- Fixed foot of a palletizing robot; carries the turning column. Datum: centre of the pedestal's top, level with the milled tracks under the feet, z up, x forward.
- Below: plate 860 mm wide, milled to z 0 beyond y ±172 and 2 mm higher between, with M24 threads at (±378, ±290) and (±290, ±378), and 20 mm pins at (334, 334) and (−334, −334).
- Above: reducer hub, 340 mm diameter, face at z 212, eighteen M16 threads on a 290 circle, 8 mm dowel at (−145, 0). Its oil drains at (78, 0).
- Centre: a fixed 95 mm cable tube; nine cables enter from the rear.
- Rear: junction box on four M8 at y ±131, z 115 and 215, back face at x −395. A 40 mm stop bar lies along y at x −348, z 272, with 246 mm free between its supports; its cover lies at z 318, on M10 screws at (−378, ±141) and 8 mm dowels at (−324, ±141). M10 screws at (−348, ±141) go down through the cover into the bar. An earth lead takes an M8 at (−385, 235).
- A fork truck lifts it: tines 120 × 50 mm, 480 mm apart.
- Load: 20 kN m tilting, 11 kN m about z, 11 kN weight.
- 1,000 a year.

The base must spread a 20 kN m tilting moment from a 290 mm screw circle to bolts 476 mm out, and leave room inside for cables. A hollow bell does both. At 1,000 a year it is sand-cast in ductile iron, with walls of about 15 mm, and milled.

The column turns, so it can tilt straight toward any bolt. The worst foot bolt takes 20 kN m × 476 / 907,936 mm² = 10.5 kN, little for an M24. Only four feet touch the plate. The skirt between them is raised 10 mm, so just the feet need facing.

The deck under the reducer is 40 mm thick, and 38 mm at the screw heads. Its eighteen screws come up from inside the bell, so the reducer goes on before the base is set down. The hub sits in an 8 mm deep pilot, and the cable tube in a bore from the same side.

Two slots of 144 × 72 mm take the forks. The rear bracket carries the junction box round a 230 × 160 mm cable port, and its two ears hold the stop bar. Bracket and ears are about 210 and 100 mm tall, and upright sides would tear the mould as the pattern is lifted out. So both have 2° of draft, which leans their sides by 7.3 and 3.6 mm. The box and the stop need upright faces: the box's face has 4 mm of stock at the top and 11 mm at the foot, the ears' inner faces 4 and 8 mm, and all three are milled. A drilled way leads the oil to a plug at the front.

The part in FreeCAD (millimetres):

```python
"""Base."""

import math
import FreeCAD as App
import Part
from FreeCAD import Vector

STOCK = 4  # on the machined faces of castings
DRAFT = 2
EDGE_BREAK = 0.3  # the chamfer on cut edges that a hand meets; they are dressed on the bench
PLAY = 0.05  # tolerance in finding the faces and edges to break
PITCH = {3: 0.5, 4: 0.7, 5: 0.8, 6: 1, 8: 1.25, 10: 1.5, 12: 1.75, 16: 2, 20: 2.5, 24: 3}
CLEAR = {3: 3.4, 4: 4.5, 5: 5.5, 6: 6.6, 8: 9, 10: 11, 12: 13.5, 16: 17.5, 20: 22, 24: 26}
SINK = {6: 11, 8: 15, 10: 18, 12: 20, 16: 26, 24: 50}  # counterbores and spot faces
CENTRE = ((0, 0),)
A1_HUB_D = 340
A1_HUB_CIRCLE, A1_HUB_COUNT, A1_HUB_M, A1_HUB_START = 290, 18, 16, 10  # the reducer's hub bolts
DOWEL_D = 8
DOWEL_SEAT = 10
PILOT = 8
A1_TUBE = 95
TUBE_WALL = 5
A1_HUB_Z = 212
FOOTPRINT, FOOT_T, FOOT_RELIEF, RIM_D = 830, 30, 10, 780
FOOT_HOLE = (378, 290)
PIN_AT = 334
PIN_D = 20
FOOT_OUTLINE = [(205, 415), (315, 415), (415, 315), (415, 215), (300, 180), (180, 300)]
BELL = [(26, 235, 400, 338, 150, 372), (186, 108, 304, 200, 118, 236), (204, 80, 205, 186, 96, 214)]  # z; x, y of the flank's end and of the corner; nose
BELL_ROOM = [(20, 228, 384, 326, 144, 358), (172, 104, 292, 192, 116, 226)]
NECK_D, DECK_Z, DECK_HOLE = 410, 172, A1_TUBE - 2 * TUBE_WALL
FORK_SLOT = (240, 124, 144, 72)  # y, z, width, height
BRACKET_X, BRACKET_W, BRACKET_Z, EAR_X, EAR_Y, EAR_Z = -395, 320, 220, -310, 123, 318
PORT = (230, 160, 122)  # cable port: width, height, z
BOX_SCREWS = [(y, z) for y in (-131, 131) for z in (115, 215)]
STOP_X = -348
STOP_Z = 272
STOP_BAR_D = 40
STOP_SCREW_X = -378
STOP_SCREW_Y = 141
STOP_DOWEL_X = -324
DRAIN_R, DRAIN_D, DRAIN_Z, DRAIN_BOSS = 78, 10, 196, (244, 34, 210)  # A1's oil drain; boss: x, width, top
BASE_EARTH = (-385, 235)
PLUG_M = 16


def up(z, x=0, y=0):
    return App.Placement(Vector(x, y, z), App.Rotation())


def down(z, x=0, y=0):
    return App.Placement(Vector(x, y, z), App.Rotation(Vector(1, 0, 0), 180))


def left(y, x=0, z=0):
    return App.Placement(Vector(x, y, z), App.Rotation(Vector(1, 0, 0), -90))


def right(y, x=0, z=0):
    """Its own x and y are the base's x and z."""
    return App.Placement(Vector(x, y, z), App.Rotation(Vector(1, 0, 0), 90))


def ahead(x, y=0, z=0):
    """Its own x and y are the base's y and z."""
    return App.Placement(Vector(x, y, z), App.Rotation(Vector(0, 1, 0), Vector(0, 0, 1), Vector(1, 0, 0)))


def behind(x, y=0, z=0):
    return App.Placement(Vector(x, y, z), App.Rotation(Vector(0, -1, 0), Vector(0, 0, 1), Vector(-1, 0, 0)))


def polar(r, angle):
    return r * math.cos(math.radians(angle)), r * math.sin(math.radians(angle))


def ring(circle, count, start):
    return [polar(circle / 2, start + 360 * k / count) for k in range(count)]


def grid(w, h):
    return [(-w / 2, -h / 2), (w / 2, -h / 2), (w / 2, h / 2), (-w / 2, h / 2)]


def spread(plane, spots):
    """A place at each spot of a plane."""
    return [plane * App.Placement(Vector(u, v, 0), App.Rotation()) for u, v in spots]


def outline(points, radius=0, z=0, inset=0):
    """A convex polygon with rounded corners; inset moves its rounded outline inwards."""
    corners = [Vector(u, v, z) for u, v in points]
    if not radius:
        return Part.makePolygon(corners + corners[:1])
    arcs = []
    for k, corner in enumerate(corners):
        a = (corners[k - 1] - corner).normalize()
        b = (corners[(k + 1) % len(corners)] - corner).normalize()
        half = a.getAngle(b) / 2
        inward = (a + b).normalize()
        centre = corner + inward * (radius / math.sin(half))
        scale = (radius - inset) / radius
        start = centre + (corner + a * (radius / math.tan(half)) - centre) * scale
        end = centre + (corner + b * (radius / math.tan(half)) - centre) * scale
        arcs.append((start, centre - inward * (radius - inset), end))
    edges = []
    for k, arc in enumerate(arcs):
        edges.append(Part.Arc(*arc).toShape())
        edges.append(Part.LineSegment(arc[2], arcs[(k + 1) % len(arcs)][0]).toShape())
    return Part.Wire(edges)


def turned(profile):
    """A closed profile of (diameter, height), revolved about Z."""
    points = [Vector(d / 2, 0, z) for d, z in profile]
    return Part.Face(Part.makePolygon(points + points[:1])).revolve(Vector(0, 0, 0), Vector(0, 0, 1), 360)


def barrel(d, z0, z1):
    return turned([(0, z0), (d, z0), (d, z1), (0, z1)])


def prism(wire, plane, amount):
    return Part.Face(wire).extrude(Vector(0, 0, amount)).transformed(plane.toMatrix())


# Each feature is its name, plane, spots, diameter, depth, height over the plane, and the room that one spot takes away.
def faced(name, plane, d, spots=CENTRE, over=STOCK + 2):
    """A flat face, round (d) or square (w, h)."""
    room = prism(outline(grid(*d)), up(0), over) if isinstance(d, tuple) else barrel(d, 0, over)
    return name, plane, spots, d, 0, over, room


def bored(name, plane, d, depth, spots=CENTRE, lead=1):
    """A flat-bottomed bore with a lead-in chamfer."""
    room = turned([(0, -depth), (d, -depth), (d, -lead), (d + 2 * lead, 0), (0, 0)])
    return name, plane, spots, d, depth, 0, room


def drilled(name, plane, spots, d, depth, over=0):
    room = turned([(0, -depth - point(d)), (d, -depth), (d, over), (0, over)])
    return name, plane, spots, d, depth, over, room


def sunk(name, plane, spots, d, depth, over=0):
    """A counterbore or spot face."""
    return name, plane, spots, d, depth, over, barrel(d, -depth, over)


def cored(d, depth, over, core, bottom):
    """A hole with the core hole that is drilled ahead of a tap or reamer."""
    return turned([(0, -bottom - point(core)), (core, -bottom), (core, -depth), (d, -depth), (d, over), (0, over)])


def reamed(name, plane, spots, d, depth, over=0):
    core = d - (0.25 if d > 13 else 0.2)
    return name, plane, spots, d, depth, over, cored(d, depth, over, core, depth + 2)


def tapped(name, plane, spots, m, depth, pitch=None, over=0, hole=None):
    """A thread; hole is the depth of its core hole, where that goes on into a room."""
    pitch = pitch or PITCH[m]
    return name, plane, spots, m, depth, over, cored(m, depth, over, m - pitch, hole or depth + math.ceil(3 * pitch))


def point(d):
    """Length of a 118 degree drill point."""
    return d / 2 / math.tan(math.radians(59))


def machine(piece, cuts):
    """Takes the features off the piece, one after the other."""
    for name, plane, spots, d, depth, over, room in cuts:
        piece = piece.cut([room.transformed(place.toMatrix()) for place in spread(plane, spots)])
    return piece


def break_rims(piece, *planes):
    """Breaks the outside edges of the faces that lie in these planes."""
    edges = []
    for plane in planes:
        to_plane = plane.inverse()
        for face in piece.Faces:
            if isinstance(face.Surface, Part.Plane) and all(abs(to_plane.multVec(v.Point).z) < PLAY for v in face.Vertexes):
                edges += [edge for edge in face.OuterWire.Edges if not any(edge.isSame(other) for other in edges)]
    return piece.makeChamfer(EDGE_BREAK, edges)


def break_mouths(piece, cuts, *names):
    """Breaks the edges in which the named holes and spot faces come out."""
    holes = [(place.inverse(), d, depth, over) for name, plane, spots, d, depth, over, room in cuts if name in names
             for place in spread(plane, spots)]

    def in_wall(p, d, depth, over):
        return abs(math.hypot(p.x, p.y) - d / 2) < 0.01 and PLAY - depth < p.z < over + PLAY

    mouths = []
    for edge in piece.Edges:
        if edge.Degenerated or isinstance(edge.Curve, (Part.Line, Part.LineSegment)):
            continue
        first, last = edge.ParameterRange
        points = [edge.valueAt(first + t * (last - first)) for t in (0.3, 0.7)]
        if any(all(in_wall(to_hole.multVec(p), d, depth, over) for p in points) for to_hole, d, depth, over in holes):
            mouths.append(edge)
    return piece.makeChamfer(EDGE_BREAK, mouths)


def bell_plan(z, flank_x, flank_y, corner_x, corner_y, nose_x):
    half = [(flank_x, -flank_y), (corner_x, -corner_y), (nose_x, 0), (corner_x, corner_y), (flank_x, flank_y)]
    return outline(half + [(-x, -y) for x, y in half], 45, z)


def drafted(points, radius, z0, z1):
    """An upright block that narrows from z0 to z1."""
    inset = abs(z1 - z0) * math.tan(math.radians(DRAFT))
    return Part.makeLoft([outline(points, radius, z0), outline(points, radius, z1, inset)], True, True)


def base_outside():
    bell = Part.makeLoft([bell_plan(*row) for row in BELL], True, True)
    parts = [turned([(0, FOOT_RELIEF), (RIM_D, FOOT_RELIEF), (RIM_D - 2, FOOT_T - 2), (0, FOOT_T - 2)]),
             drafted(grid(2 * BELL[0][1] + 20, FOOTPRINT - 6), 20, FOOT_RELIEF, FOOT_T - 2)]
    for sx, sy in grid(2, 2):
        foot = [(sx * x, sy * y) for x, y in FOOT_OUTLINE]
        parts += [drafted(foot, 25, FOOT_RELIEF, FOOT_T + 2), drafted(foot, 25, FOOT_RELIEF, -STOCK)]
    parts.append(turned([(0, BELL[1][0]), (NECK_D + 2, BELL[1][0]), (NECK_D, A1_HUB_Z + PILOT + STOCK), (0, A1_HUB_Z + PILOT + STOCK)]))
    # rear bracket for the junction box, with two ears that carry the trailing stop; there is stock on the box's face and on the ears' inner faces
    lean = (BRACKET_Z - FOOT_RELIEF) * math.tan(math.radians(DRAFT))
    back, front, half = BRACKET_X - STOCK - lean, lean - 215, BRACKET_W / 2 + 1 + lean
    parts.append(drafted([(back, -half), (front, -half), (front, half), (back, half)], 10, FOOT_RELIEF, BRACKET_Z))
    for side in (-1, 1):
        ear = [(BRACKET_X + 1, EAR_Y - 2 * STOCK), (EAR_X, EAR_Y - 2 * STOCK), (EAR_X, BRACKET_W / 2), (BRACKET_X + 1, BRACKET_W / 2)]
        parts.append(drafted([(x, side * y) for x, y in ear], 6, BRACKET_Z, EAR_Z + STOCK))
    x, wide, top = DRAIN_BOSS
    parts.append(drafted([(NECK_D / 2 - 10, -wide / 2), (x, -wide / 2), (x, wide / 2), (NECK_D / 2 - 10, wide / 2)], 6, DECK_Z, top))
    return bell.multiFuse(parts).removeSplitter()


def base_rooms():
    y, z, w, h = FORK_SLOT
    slots = [prism(outline(grid(w, h), 22), ahead(-FOOTPRINT / 2 + 70, side * y, z), FOOTPRINT - 140) for side in (-1, 1)]
    port = prism(outline(grid(*PORT[:2]), 25), behind(-228, 0, PORT[2]), 215)
    bell = Part.makeLoft([bell_plan(*row) for row in BELL_ROOM], True, True)
    mouth = prism(bell_plan(*BELL_ROOM[0]), up(0), -60)
    return [bell, mouth, *slots, port, barrel(DECK_HOLE, DECK_Z - 5, A1_HUB_Z + 40)]


FOOT_BOLTS = [(sx * x, sy * y) for sx, sy in grid(2, 2) for x, y in (FOOT_HOLE, FOOT_HOLE[::-1])]
FOOT_PINS = [(PIN_AT, PIN_AT), (-PIN_AT, -PIN_AT)]
BASE_DECK = A1_HUB_Z - DECK_Z - 2
A1_HUB_RING = ring(A1_HUB_CIRCLE, A1_HUB_COUNT, A1_HUB_START)
A1_HUB_DOWEL = polar(A1_HUB_CIRCLE / 2, 180 + A1_HUB_START - 180 / A1_HUB_COUNT)  # midway between two screws
STOP_BAR_SCREWS, STOP_COVER_SCREWS, STOP_DOWELS = ([(x, side * STOP_SCREW_Y) for side in (-1, 1)] for x in (STOP_X, STOP_SCREW_X, STOP_DOWEL_X))
A1_DRAIN = App.Placement(Vector(DRAIN_BOSS[0] - 1, 0, DRAIN_Z), App.Rotation(Vector(0, 1, 0), 90))
BASE_TOOLING = [drilled("drain holes", up(FOOT_T - 2), grid(320, 812), 6.6, FOOT_T, over=3)]
BASE_CUTS = [
    faced("feet", down(0), (250, 250), grid(596, 596)),
    reamed("locating pins", down(0), [(x, -y) for x, y in FOOT_PINS], PIN_D, FOOT_T + 4),
    sunk("anchor bolts", down(0), FOOT_BOLTS, CLEAR[24], FOOT_T + 3),
    faced("neck", up(A1_HUB_Z + PILOT), NECK_D + 6),
    bored("A1 hub pilot", up(A1_HUB_Z + PILOT), A1_HUB_D, PILOT),
    reamed("A1 hub dowel", up(A1_HUB_Z), [A1_HUB_DOWEL], DOWEL_D, DOWEL_SEAT),
    drilled("A1 hub screws", up(A1_HUB_Z), A1_HUB_RING, CLEAR[A1_HUB_M], BASE_DECK + 1),
    sunk("A1 hub screw seats", down(A1_HUB_Z - BASE_DECK), A1_HUB_RING, SINK[A1_HUB_M], 0, over=4),
    bored("cable tube seat", up(A1_HUB_Z), A1_TUBE, BASE_DECK - 6),
    sunk("anchor bolt seats", up(FOOT_T), FOOT_BOLTS, SINK[24], 0, over=4),
    # an end mill passes between the ears, clear of the bracket's top
    faced("ears' inner faces", up(BRACKET_Z + STOCK), (EAR_X - BRACKET_X + 4, 2 * EAR_Y), [((EAR_X + BRACKET_X) / 2, 0)], over=EAR_Z - BRACKET_Z + 2),
    faced("ears", up(EAR_Z), (EAR_X - BRACKET_X, BRACKET_W / 2 - EAR_Y + 1), [((EAR_X + BRACKET_X) / 2, side * STOP_SCREW_Y) for side in (-1, 1)]),
    tapped("stop cover screws", up(EAR_Z), STOP_COVER_SCREWS, 10, 22),
    reamed("stop cover dowels", up(EAR_Z), STOP_DOWELS, DOWEL_D, DOWEL_SEAT),
    drilled("stop bar screws", up(EAR_Z), STOP_BAR_SCREWS, CLEAR[10], EAR_Z - STOP_Z - 10),
    drilled("oil drain", up(A1_HUB_Z), [(DRAIN_R, 0)], DRAIN_D, A1_HUB_Z - DRAIN_Z),
    sunk("earth face", up(FOOT_T), [BASE_EARTH], 20, 0, over=4),
    faced("box face", behind(BRACKET_X, 0, BRACKET_Z / 2), (BRACKET_W + 24, BRACKET_Z + 2), over=4 * STOCK),
]
BASE_JIG = [
    tapped("box screws", behind(BRACKET_X), BOX_SCREWS, 8, 18),
    tapped("earth screw", up(FOOT_T), [BASE_EARTH], 8, 18),
    tapped("drain plug", A1_DRAIN, CENTRE, PLUG_M, 14, 1.5, hole=DRAIN_BOSS[0] - DRAIN_R, over=1),
    *(drilled("stop bar", plane(side * BRACKET_W / 2, STOP_X, STOP_Z), CENTRE, STOP_BAR_D + 0.25, BRACKET_W / 2 - EAR_Y + 1) for plane, side in ((right, -1), (left, 1))),
]

base = base_outside().cut(base_rooms()).removeSplitter()
base = machine(base, BASE_TOOLING + BASE_CUTS + BASE_JIG)
base = break_rims(base, down(0), up(A1_HUB_Z + PILOT), up(EAR_Z), behind(BRACKET_X))
base = break_mouths(base, BASE_TOOLING + BASE_CUTS + BASE_JIG, "drain holes", "anchor bolt seats", "earth face", "stop bar")

result = Part.makeSolid(base.Solids[0].OuterShell)
Part.show(result)
```
